Four of these join the landing legs of a 37 kg spray drone to the underside of its frame, 4,000 a year. From a datum on the frame's flat underside, the leg's axis runs down and outward at 15.4 degrees from the vertical; the leg is an aluminium tube of 25 mm outside and 22 mm inside, and must come off for repair. It is one end of a loop, whose other end stands in a second socket; downward the two axes splay by 22 degrees. The frame offers four M4 threads, 8 mm inward and outward of the datum and 26 mm to each side. Screw heads of 9.5 mm stand 24 mm outward and 23 mm inward of it, 9 mm to each side. In a hard landing on one side, a leg pushes up with 363 N at the ground, up to 84 mm outward of the datum. Mud, rain and crop chemicals reach the part.

The landing load bends the joint by 363 N x 0.084 m = 30 N m, so the leg needs a deep socket and a wide foot. Die-cast A380 gives both in one piece at 4,000 a year.

The die opens along the leg's axis, not square to the frame. A core then forms the hole right through, and the 4 mm flange simply lies askew at 15.4 degrees. The hole is bored to 25.2 mm and leaves a narrow shoulder, on which the tube's end stands after 49 mm. A cross hole of 5.5 mm, 42 mm down the axis, takes an M5 bolt, so the leg can be changed; flat pads on both sides seat its head and nut. As the loop's ends splay, it can't be drawn out of two fixed sockets: both are unscrewed from the frame with it, and then pulled off its ends.

The barrel's wall grows from 2.7 mm at the mouth to about 3.7 mm near the flange, where bending is greatest. That taper is also the draft. Powder coat keeps the wet off the outside. The bore and the tube's end stay bare, as a coat of 0.08 mm in the bore alone would take 0.16 mm of the 0.2 mm play. Wet can creep into that gap, so the tube goes in with waterproof grease, which also helps it to come off again.

The model, in CadQuery:

```python
"""Leg socket."""

import math
import cadquery as cq

CLEAR = {4: 4.5, 5: 5.5}  # clearance holes
LEG_LEAN = 15.4
SOCKET_D, SOCKET_L, SOCKET_BORE, SOCKET_T, SOCKET_FLOOR, LEG_BOLT_AT = 32, 56, 25.2, 4, 7, 42
SOCKET_SCREWS = [(x, y) for x in (-8, 8) for y in (-26, 26)]


def cone(d, d_end, z, z_end):
    """An upright cone from z to z_end."""
    return cq.Workplane(obj=cq.Solid.makeCone(d / 2, d_end / 2, z_end - z, cq.Vector(0, 0, z), cq.Vector(0, 0, 1)))


def tan(degrees):
    return math.tan(math.radians(degrees))


def rounded(width, length, radius, z):
    """A level rectangle with round corners."""
    return cq.Sketch().rect(width, length).vertices().fillet(radius).reset().moved(cq.Location(cq.Vector(0, 0, z)))


SOCKET_FACE, BOLT_PAD = cq.Plane(cq.Location((0, 0, 0), (0, LEG_LEAN, 0))), 16.4


def socket_casting():
    """About the leg's axis, cored right through; the flange lies askew to it."""
    barrel = cone(SOCKET_D - 1.4, SOCKET_D + 1.2, -SOCKET_L, 8)
    below_flange = cq.Workplane(SOCKET_FACE).workplane(offset=-SOCKET_T).rect(200, 200).extrude(-100)
    above_face = cq.Workplane(SOCKET_FACE).rect(200, 200).extrude(100)
    flange = (
        cq.Workplane("XY")
        .placeSketch(rounded(30, 64, 7, 8), rounded(29.4, 63.4, 6.7, -14))
        .loft()
        .cut(below_flange)
    )
    rib = (
        cq.Workplane("XY", origin=(0, 0, 6))
        .moveTo(-(18.4 + 12) / 2, 0)
        .rect(18.4 - 12, 2 * 2.2)
        .workplane(offset=-54)
        .moveTo(-(16.2 + 12) / 2, 0)
        .rect(16.2 - 12, 2 * 1.4)
        .loft()
    )
    bolt_pads = (
        cq.Workplane("XY", origin=(0, 0, 4))
        .rect(2 * 6, 2 * (BOLT_PAD + 0.44))
        .workplane(offset=-LEG_BOLT_AT - 5.5 - 4)
        .rect(2 * 5.1, 2 * (BOLT_PAD - 0.1))
        .loft()
    )
    core = cone(SOCKET_BORE - 0.6, SOCKET_BORE - 3.2, -SOCKET_L, 8)
    return flange.union(barrel).union(rib).union(bolt_pads).cut(above_face).cut(core)


bore = (
    cq.Workplane("XZ")
    .polyline([
        (0, -SOCKET_L),
        (SOCKET_BORE / 2, -SOCKET_L),
        (SOCKET_BORE / 2, -SOCKET_FLOOR),
        (0, SOCKET_BORE / 2 * tan(31) - SOCKET_FLOOR),
    ])
    .close()
    .revolve(360, (0, 0, 0), (0, 1, 0))
)
leg_bolt = cq.Workplane("XZ", origin=(0, 0, -LEG_BOLT_AT)).circle(CLEAR[5] / 2).extrude(30, both=True)
screws = cq.Workplane(SOCKET_FACE).pushPoints(SOCKET_SCREWS).circle(CLEAR[4] / 2).extrude(-SOCKET_T - 1)

result = socket_casting().cut(bore).cut(leg_bolt).cut(screws)
```
